A soldering machine stands on four corner posts. This is the front left one. Datum: centre of its lower end, z up, y rearward.

- A levelling foot with an M12 x 100 stem enters from below on the axis, 34 mm deep, and needs 6 mm more for adjustment.
- Two cross rails, 50 x 50, meet the inner side, centred at z = 25 and 508. Each has an M12 thread on its axis.
- Two side rails, 50 x 50, meet the rear side at z = 50 and 420. Their corner brackets, like the front panels' clips, grip 10 mm slots.
- At the top a 50 x 50 member carries on, rising rearward at 50° from level. The front faces meet at z = 850. A bent strap behind the joint, screwed into the 10 mm slots of both, holds them together.
- Nothing may stand out from the outer side.
- Load: 1500 N downward, when the floor is uneven and two feet carry the machine.
- 25 a year.

Brackets and clips need 10 mm slots and the rails are 50 x 50, so I saw the post from slotted 50 x 50 aluminium profile and anodise it. Even at its most drilled section, about 760 mm², 1500 N gives only 2 N/mm².

The top is mitred at 20°, half of the 40° turn, so both members show equal cut faces.

The upper rail's bolt head sits in a 19 mm counterbore, 15 mm deep, on the floor of the outer slot. The lower rail can't be held that way: its bolt would cross the axis at z = 25, where the foot's stem runs. There the counterbore goes 45.5 mm deep, and a short screw bears on the 4.5 mm lips of the inner slot. The core stays free and is tapped M12, 41 mm deep, which covers the 34 + 6 mm that the foot needs. The counterbore interrupts this thread, but the 15.5 mm below it hold the stem.

CAD program (FreeCAD, mm):

```python
"""Front post left."""

import FreeCAD as App
import Part
from FreeCAD import Vector

X = Vector(1, 0, 0)
Z = Vector(0, 0, 1)
LEFT, RIGHT = SIDES = (-1, 1)
CLEAR = {3: 3.4, 4: 4.5, 5: 5.5, 6: 6.6, 8: 9, 12: 13}  # clearance holes
FLOOR_GAP, KNEE, SLOPE = 100, 950, 50
MID_RAIL = 608
KNEE_MITRE = (90 - SLOPE) / 2
PROFILE, PROFILE_R = 50, 3
SLOT_W, SLOT_LIP, SLOT_ROOM, SLOT_DEEP, SLOT_BEVEL = 10.2, 4.5, 20, 15, 2.5
CORE_BORE, CORNER_BORE, CORNER_IN = 10.2, 9.7, 7.5
BOLT = 12
BOLT_SINK = 19
FOOT_TAP = 41
HALF = PROFILE / 2
BOTTOM_RAIL = FLOOR_GAP + HALF
FRONT_POST_L = KNEE - FLOOR_GAP


def grid(u, v):
    return [(i * u / 2, j * v / 2) for i in SIDES for j in SIDES]


def drill(shape, d, places, depth):
    """Holes down from each place, a point and the direction up out of the hole."""
    for point, up in places:
        shape = shape.cut(Part.makeCylinder(d / 2, depth, point, up * -1))
    return shape.removeSplitter()


def slot_outline():
    side = [(HALF, -SLOT_W / 2), (HALF - SLOT_LIP, -SLOT_W / 2), (HALF - SLOT_LIP, -SLOT_ROOM / 2), (HALF - SLOT_DEEP + SLOT_BEVEL, -SLOT_ROOM / 2), (HALF - SLOT_DEEP, SLOT_BEVEL - SLOT_ROOM / 2)]
    return side + [(u, -v) for u, v in side[::-1]]


def profile(length):
    """A length of the slotted profile, standing on z = 0."""
    bar = Part.makeBox(PROFILE, PROFILE, length, Vector(-HALF, -HALF, 0))
    corners = [e for e in bar.Edges if abs(e.CenterOfMass.z - length / 2) < 1e-3]
    bar = bar.makeFillet(PROFILE_R, corners)

    points = [Vector(u, v, 0) for u, v in slot_outline()[::-1]]
    slot = Part.Face(Part.makePolygon(points + points[:1])).extrude(Z * length)
    for i in range(4):
        bar = bar.cut(slot.rotated(Vector(0, 0, 0), Z, i * 90))

    bar = bar.cut(Part.makeCylinder(CORE_BORE / 2, length))
    for u, v in grid(PROFILE - 2 * CORNER_IN, PROFILE - 2 * CORNER_IN):
        bar = bar.cut(Part.makeCylinder(CORNER_BORE / 2, length, Vector(u, v, 0)))
    return bar.removeSplitter()


def bolt_holes(shape, places):
    """For M12 core bolts, whose heads seat on the slot's floor."""
    shape = drill(shape, BOLT_SINK, places, SLOT_DEEP)
    return drill(shape, CLEAR[BOLT], places, PROFILE)


def mitre(shape, z, angle):
    """Cuts the top end through the front face's edge at z."""
    waste = Part.makeBox(2 * PROFILE, 2 * PROFILE, PROFILE, Vector(-PROFILE, -PROFILE, z))
    return shape.cut(waste.rotated(Vector(0, -HALF, z), X, -angle))


def cross_bolt(side, z):
    """A post's bolt from the side into a cross rail."""
    return Vector(side * HALF, 0, z - FLOOR_GAP), X * side


def foot_holes(shape, side):
    """The bottom rail's screw seats on the lips of the post's inner slot, which leaves the core free for the foot's stem."""
    shape = drill(shape, BOLT_SINK, [cross_bolt(side, BOTTOM_RAIL)], PROFILE - SLOT_LIP)
    shape = drill(shape, CLEAR[BOLT], [cross_bolt(side, BOTTOM_RAIL)], PROFILE)
    return drill(shape, BOLT, [(Vector(0, 0, 0), Z * -1)], FOOT_TAP)


side = LEFT

post = profile(FRONT_POST_L)
post = mitre(post, FRONT_POST_L, KNEE_MITRE)
post = bolt_holes(post, [cross_bolt(side, MID_RAIL)])
post = foot_holes(post, side)

result = post
Part.show(result)
```
